At each end of its stroke, the piston of an air cylinder lands on a soft ring held in the cover. Design that ring.

- Recess in the cover, measured from its face: 29 mm across for the first 1.5 mm, then 30.6 mm, with a flat floor at 4.5 mm. The floor has a central opening up to 19.4 mm across.
- The ring goes in by hand and stays in without glue.
- The piston has a flat face, 39.3 mm across. It should touch the ring 1.5 mm before it would reach the cover.
- A 16 mm rod or a 13 mm bolt head passes through the middle, and so does the air.
- Air must reach the whole piston face while it rests on the ring.
- Each stop: 1.2 J from the moving mass, plus a steady push of 1,257 N, without metal meeting.
- Dry air, -20 to 70 °C.
- 60,000 a year.

The ring has to give, recover and snap into an undercut, so I mould it in TPU. It is 6 mm high: 4.5 in the recess and 1.5 proud.

A 30.4 mm flange hooks 0.7 mm a side behind the 29 mm mouth. Its back tapers down to 28.8 mm, so it finds the mouth and wedges itself through. The 19.4 mm bore clears the rod and keeps the ring on solid floor.

At a modulus of about 50 MPa the ring takes 50 × 354 / 6 = 2,950 N/mm and stores 3.3 J over 1.5 mm. The push uses 1.9 J, which leaves little above the 1.2 J asked for. The slots and heat soften it, so the stop must be tested.

Four radial slots, 3 mm wide and 1.5 mm deep, carry air outwards across the striking face. The walls have 1 degree of draft, the slots 5, and the mould parts at the flange's shoulder.

CAD program (CadQuery, mm):

```python
"""Bumper. It stands on the recess floor at z = 0; the flange snaps behind the recess lip."""

import math
import cadquery as cq

EDGE = 0.5  # height of the flange's rim, between its tapered back and its shoulder
RECESS_MOUTH_D = 29
RECESS_D = 30.6
RECESS_LIP = 1.5
RECESS_DEPTH = 4.5
BUMPER_PROUD = 1.5
BUMPER_PLAY = 0.2
BUMPER_BORE = 19.4
BUMPER_SLOTS = 4  # let air reach the whole piston while it rests
BUMPER_SLOT_W = 3
BUMPER_H = RECESS_DEPTH + BUMPER_PROUD
BUMPER_FLANGE_H = RECESS_DEPTH - RECESS_LIP - BUMPER_PLAY / 2
DRAFT = 1  # moulded pieces

lean = math.tan(math.radians(DRAFT))
flange, nose, bore = (RECESS_D - BUMPER_PLAY) / 2, (RECESS_MOUTH_D - BUMPER_PLAY) / 2, BUMPER_BORE / 2
bumper = (
    cq.Workplane("XZ")
    .polyline([
        (bore, 0),
        (nose, 0),
        (flange - EDGE * lean, BUMPER_FLANGE_H - EDGE),
        (flange, BUMPER_FLANGE_H),
        (nose, BUMPER_FLANGE_H),
        (nose - (BUMPER_H - BUMPER_FLANGE_H) * lean, BUMPER_H),
        (bore + BUMPER_H * lean, BUMPER_H),
    ])
    .close()
    .revolve(360, (0, 0, 0), (0, 1, 0))
)

# Air slots across the striking face
slots = (
    cq.Workplane("XY")
    .workplane(offset=BUMPER_H)
    .polarArray((bore + nose) / 2, 0, 360, BUMPER_SLOTS)
    .rect(2 * (nose - bore), BUMPER_SLOT_W)
    .extrude(-BUMPER_PROUD, taper=5 * DRAFT)
)

result = bumper.cut(slots)
```
